Duct that leads a robot vacuum's exhaust air from the fan to vents in the side. Datum: the floor under the body's centre, x right, y back, mm.

- Fan outlet: a snout with its outside at x 55 to 71 and z 37 to 53, ending at y 41 and blowing backward. Its opening is about 13 × 13. The fan sits in rubber and trembles slightly.
- Vents: four slots in the shell, y 43 to 59.7, at a radius of about 148 on the right.
- A flat lid closes the duct from above, with its underside at z 53.2.
- Room: z 34.2 to 57, lid included, and y up to 62.2. Between x 88 and 112 a wheel housing ends at y 40.2; on both sides of it there is room further forward, with posts possible from the chassis below.
- Clean, slightly warm air at low pressure.
- Yearly need: 60,000.

The air has to turn from backward to sideways in a gap of 22 mm between wheel housing and container. I use nearly all of it: the duct is 20.3 mm wide outside, with 1.7 mm walls and a 1.8 mm floor.

Inside that leaves, after draft, about 16.7 × 16.8 = 281 mm², against about 175 mm² at the fan's outlet, so the duct is nowhere the narrowest place. The outer corner of the turn has a radius of 14 mm outside and 12.3 mm inside, which leads the air round.

The piece is an open trough in ABS, drawn straight out of its mould and shut by the lid. Its mouth reaches 5 mm over the fan's snout with 0.2 to 0.6 mm of room all round, so the fan can tremble without rattling. The other end follows the shell's curve at a radius of 147.6 mm, close behind the vents.

Two flat lugs with 2.9 mm holes stand forward on either side of the wheel housing and take the screws.

The model, in CadQuery:

```python
"""Exhaust duct."""

import math
import cadquery as cq

THIN = 1.8
DRAFT = 0.6
LARGE_CLEAR = 2.9
RIM_R = 150.6
SNOUT = (55, 71, 41)
EXHAUST_Y = (41.2, 61.5)
EXHAUST_Z = (34.6, 36.4, 53.2)
EXHAUST_LUGS = [(82.5, 36.5), (120, 36.5)]


def exhaust_prism(z, height, less_by=0, out=0):
    """The duct, or the room in it, which runs out past its two ends; it narrows by the draft angle on the way."""
    (x0, x1, y), (y0, y1) = SNOUT, EXHAUST_Y
    w = THIN + 0.3 - less_by
    r = 14 - less_by
    plane = cq.Workplane("XY", origin=(0, 0, z))
    run = (
        plane.moveTo(x0 - w, y0 + less_by)
        .lineTo(150, y0 + less_by)
        .lineTo(150, y1 - less_by)
        .lineTo(x0 - w + r, y1 - less_by)
        .tangentArcPoint((x0 - w, y1 - less_by - r), relative=False)
        .close()
        .extrude(height, taper=DRAFT)
    )
    snout = (
        plane.moveTo((x0 + x1) / 2, y - out / 2)
        .rect(x1 - x0 + 2 * w, 10 + out)
        .extrude(height, taper=DRAFT)
    )
    return run.union(snout)


z0, z1, z2 = EXHAUST_Z
base = cq.Workplane("XY", origin=(0, 0, z0))

# the duct ends on a drafted arc inside the rim
rim_r = RIM_R - 3
rim = cq.Workplane(
    obj=cq.Solid.makeCone(
        rim_r,
        rim_r - (z2 - z0) * math.tan(math.radians(DRAFT)),
        z2 - z0,
        cq.Vector(0, 0, z0),
        cq.Vector(0, 0, 1),
    )
)
duct = exhaust_prism(z0, z2 - z0).intersect(rim)

lugs = (
    base.pushPoints(EXHAUST_LUGS)
    .circle(7 / 2)
    .extrude(z1 - z0)
    .union(base.pushPoints([(x, y + 3) for x, y in EXHAUST_LUGS]).rect(7, 6).extrude(z1 - z0))
)

# a hollow that opens at the top, with its corners rounded by half the wall round it
room = exhaust_prism(z2, z1 - z2, THIN - 0.1, 2).edges("not >Z").fillet(THIN / 2)

holes = (
    cq.Workplane("XY", origin=(0, 0, z0 - 1))
    .pushPoints(EXHAUST_LUGS)
    .circle(LARGE_CLEAR / 2)
    .extrude(z1 - z0 + 2)
)

result = duct.union(lugs).cut(room).cut(holes)
```
